- Brings the light of an LED inside a toy car out to a small window in its side.
- Datum: the car's middle plane, at the height of the seam between its two shells.
- The LED sits under a circuit board, 13.2 mm out, and shines down. The board's underside is 3.6 mm above the seam; leave 1 mm below it for the LED.
- The roof of the battery bay lies under the LED, 0.95 mm above the seam, and ends 14.65 mm out.
- The window is 1.7 mm wide and 1.6 mm high, directly below the seam. The wall's outside is 24.7 mm out at the seam and leans in to 24.3 mm at the window's foot.
- A boss 20.8 mm out has its top 1.6 mm below the seam, with a hole of 1.37 mm, 2.4 mm deep.
- No load except a child's finger on the window.
- Needed: 100,000 a year.

The light must go out 11 mm and down 2.6 mm, between a board above and a bay roof below. The guide is therefore a bent bar of clear acrylic, 1.6 mm thick. It lies 0.05 mm above the roof, starts to slope down once it is past the roof's edge, and ends 24.5 mm out. That is 0.2 mm short of the wall's outside at the seam, but the wall leans in below it, so the foot of the guide's end stands 0.2 mm proud. To sit back all the way down, the end must slope to 24.1 mm out at its foot.

Under the LED the inner end is cut at a slant, which throws part of the light along the bar. The slope is too flat to reflect all of it, so brightness must be tried with the real LED.

A 1.4 mm peg presses into the 1.37 mm hole and takes the push of a finger. The bar lies flat in the mould and is parted in its middle plane. The peg's axis lies in that plane too, so no slide is needed. The gate is at the inner end, away from the window.

The model, in build123d:

```python
"""Flank guide. Takes the light of an LED under the main board to the window in the flank; x is outward and y up."""

import math
from build123d import *

THIN = 0.95  # height of the battery bay's roof above the seam
DRAFT = 1
SILL = [(-64, 19.6, 14.5, 5.4, 6), (-40, 23.5, 18, 5.8, 6.4), (0, 25, 19.5, 5.8, 6.4), (35, 24.7, 19, 6.4, 7), (64, 22.4, 17, 6.8, 7.4)]
LAMP_SIZE = 1.6
FLANK_Y = SILL[3][1]
FLANK_LED_Y, FLANK_PEG_Y, FLANK_PEG_D, FLANK_PEG_L = 13.2, 20.8, 1.4, 2.2
UP = (Align.CENTER, Align.CENTER, Align.MIN)


def slope(angle):
    return math.tan(math.radians(angle))


def peg(d, height, draft=DRAFT, mode=Mode.ADD):
    """A round boss or hole from z = 0, upward or downward, that narrows as it goes (widens, with a negative draft)."""
    rotation = (0 if height > 0 else 180, 0, 0)
    if not draft:
        return Cylinder(d / 2, abs(height), rotation=rotation, align=UP, mode=mode)
    return Cone(d / 2, d / 2 - abs(height) * slope(draft), abs(height), rotation=rotation, align=UP, mode=mode)


def outline(points, plane=Plane.XY):
    """A flat face with straight edges through the points."""
    return plane * Face(Wire.make_polygon([(*p, 0) for p in points]))


out, low = FLANK_Y - 0.2, THIN + 0.05
high, half = low + LAMP_SIZE, LAMP_SIZE / 2
path = [(out, -LAMP_SIZE), (out, 0), (FLANK_PEG_Y, 0), (FLANK_LED_Y + 3, high), (FLANK_LED_Y - half, high), (FLANK_LED_Y - half, high - 0.5), (FLANK_LED_Y + half, low),
        (FLANK_LED_Y + 2.4, low), (FLANK_PEG_Y - 1, -LAMP_SIZE)]
with BuildPart() as guide:
    extrude(outline(path), half, both=True)
    with Locations(Location((FLANK_PEG_Y, -LAMP_SIZE, 0), (90, 0, 0))):
        peg(FLANK_PEG_D, FLANK_PEG_L, 0)

result = guide.part
```
